- Holds a small recorder drive on the roof of a drone's camera. The crew takes the drive out after each flight, without tools.
- Datum: on the flat roof, midway between two M2 threaded inserts that lie 10 mm to the left and right; X forward.
- Drive: 39 long, 42 wide, 7 high, 28 g. Its USB-C socket faces forward, 14 mm to the right of the datum.
- The roof's rear edge is at x = -24, with a panel behind it to x = -29. Nothing may stand behind that. In front the flat ends at x = 5, and the roof slopes down by 5 mm until x = 12.
- A straight plug pushes into the drive from the front, so the drive must not slide back or rattle.
- Motor vibration, hard turns, gloves.
- 100 a year.

A spring, a catch and a case in one piece suit sintered PA12, which bends without breaking and needs no mould.

The drive slides in from the front, through a chamfered mouth, against a 1.6 mm rear wall that takes the push of the plug. The room is 42.6 x 7.3 mm. Two small ribs at the back take up the side play.

Two slits, 16 mm long, free an 8 mm wide tongue in the roof. It presses on the drive by 0.2 mm against rattle, and its lip reaches 0.8 mm below the drive's top. With the drive in, the press lifts the lip by 0.26 mm, so about 0.5 mm of it holds the drive's end. Lift the tongue and the drive comes free. A notch 15 mm wide and 12 deep, open above and below, lets two gloved fingers pull it out beside the plug.

The pocket stands on a 5 mm foot. Its two M2 screws go in from above, through the empty room, and sit below the drive's floor.

The front tongue alone would let the back of the drive rattle. The room leaves 0.3 mm of air above it, and the tongue presses with only about 1.8 N, 2.4 mm from the drive's front end, so that shaking of about 1.8 g would lift the back. So the roof has a second tongue at the back, in line with the first and as wide and thick, but without a lip. Its root lies 14.6 mm in front of the rear wall, and slits free its sides and its rear end. A bump under it, 0.5 mm high and sloped toward the mouth, presses on the drive by 0.2 mm, 2.4 mm from the drive's back end. On firm roots the two tongues press with about 3.6 N, so that it takes about 14 g to lift the drive, and it still slides out by hand. The roof between them gives too, but even half that press holds the drive down to about 7.5 g. Fixed ribs would not do: so near the rear wall the roof hardly gives, and they would jam the drive or wear loose.

The model, in CadQuery:

```python
"""Drive pocket. Holds the recorder drive on top of the camera: a springy tongue presses on it and catches it, a second one holds its back down, and two fingers pull it out at the notch.
The brief's datum lies at (27, 3, 84) here; X forward, Y to the left, Z up."""

import cadquery as cq

WALL = 1.6
PRINT_GAP = 0.3
TRIPOD_X = 27
CASE_H = 64
CASE_Z = 52
CASE_TOP = CASE_Z + CASE_H / 2
PANEL_Y = 3
POCKET_FROM, POCKET, POCKET_Z, DRIVE = 2, (42, 46, 11), 89, (39, 42, 7)
POCKET_SCREWS = [(TRIPOD_X, PANEL_Y + side * 10) for side in (1, -1)]
CATCH_Y, CATCH_L, CATCH_W, CATCH_H, CATCH_PRESS, THUMB_NOTCH = 1.5, 16, 8, 0.8, 0.2, (12, 15)
BACK_L = 14.6  # from the rear wall to the root of the back tongue


front, middle = POCKET_FROM + POCKET[0], POCKET_Z + POCKET[2] / 2
top, seat = middle + DRIVE[2] / 2, POCKET_FROM + WALL
roof, catch, room = top + PRINT_GAP, seat + DRIVE[0] + 0.1, (DRIVE[1] + 2 * PRINT_GAP, DRIVE[2] + PRINT_GAP)

pocket = (
    cq.Workplane("XY", origin=(POCKET_FROM, PANEL_Y, POCKET_Z))
    .box(*POCKET, centered=(False, True, False))
    .edges("not >X")
    .chamfer(0.6)
)
foot = (
    cq.Workplane("XY", origin=(18.5, PANEL_Y, CASE_TOP))
    .rect(26, 28)
    .extrude(POCKET_Z - CASE_TOP)
    .edges("|Z")
    .fillet(3)
)
pocket = pocket.union(foot)

cavity = cq.Workplane("XY", origin=(seat, PANEL_Y, roof - room[1])).box(POCKET[0], *room, centered=(False, True, False))
mouth = cq.selectors.BoxSelector(
    (front - 1, PANEL_Y - room[0] / 2 - 0.5, roof - room[1] - 0.5),
    (front + 1, PANEL_Y + room[0] / 2 + 0.5, roof + 0.5),
)
pocket = pocket.cut(cavity).faces(">X").edges(mouth).chamfer(1)

window = (
    cq.Workplane("XZ")
    .center(POCKET_FROM + 19, middle)
    .rect(25, 6.5)
    .extrude(POCKET[1])
    .edges("|Y")
    .fillet(1)
)
pocket = pocket.cut(window)

rib = [(seat, room[0] / 2), (seat, DRIVE[1] / 2), (seat + 2.5, DRIVE[1] / 2), (seat + 4.5, room[0] / 2)]
for side in (1, -1):
    pocket = pocket.union(
        cq.Workplane("XY", origin=(0, PANEL_Y, middle))
        .polyline([(x, side * y) for x, y in rib])
        .close()
        .extrude(0.6, both=True)
    )  # ribs take up the side play

tongue = [(catch - 5, roof), (catch - 2.5, top - CATCH_PRESS), (catch - 1, roof), (catch, roof), (catch, top - CATCH_H), (front + 2, roof + 0.7),
          (front + 2, POCKET_Z + POCKET[2]), (catch - 5, POCKET_Z + POCKET[2])]
pocket = pocket.union(
    cq.Workplane("XZ", origin=(0, CATCH_Y, 0)).polyline(tongue).close().extrude(CATCH_W / 2, both=True)
)
pocket = pocket.cut(
    cq.Workplane("XY", origin=(front - CATCH_L, CATCH_Y, roof))
    .rarray(1, CATCH_W + 1, 1, 2)
    .box(CATCH_L, 1, 3, centered=(False, True, False))
)

bump = [(seat + 1, roof), (seat + 2.4, top - CATCH_PRESS), (seat + 4.9, roof), (seat + 4.9, roof + 1), (seat + 1, roof + 1)]
pocket = pocket.union(
    cq.Workplane("XZ", origin=(0, CATCH_Y, 0)).polyline(bump).close().extrude(CATCH_W / 2, both=True)
)  # the back tongue keeps the drive's back from rattling
pocket = pocket.cut(
    cq.Workplane("XY", origin=(seat, CATCH_Y, roof))
    .rarray(1, CATCH_W + 1, 1, 2)
    .box(BACK_L, 1, 3, centered=(False, True, False))
)
pocket = pocket.cut(
    cq.Workplane("XY", origin=(seat, CATCH_Y, roof)).box(1, CATCH_W + 1, 3, centered=(False, True, False))
)  # frees its rear end

notch = (
    cq.Workplane("XY", origin=(front, PANEL_Y + room[0] / 2 - THUMB_NOTCH[1] / 2 - 0.5, POCKET_Z))
    .slot2D(2 * THUMB_NOTCH[0], THUMB_NOTCH[1])
    .extrude(POCKET[2])
)
pocket = pocket.cut(notch)

result = (
    pocket.copyWorkplane(cq.Workplane("XY", origin=(0, 0, POCKET_Z + POCKET[2])))
    .pushPoints(POCKET_SCREWS)
    .cboreHole(2.4, 4.6, POCKET_Z + POCKET[2] - CASE_TOP - 2.5)
)
```
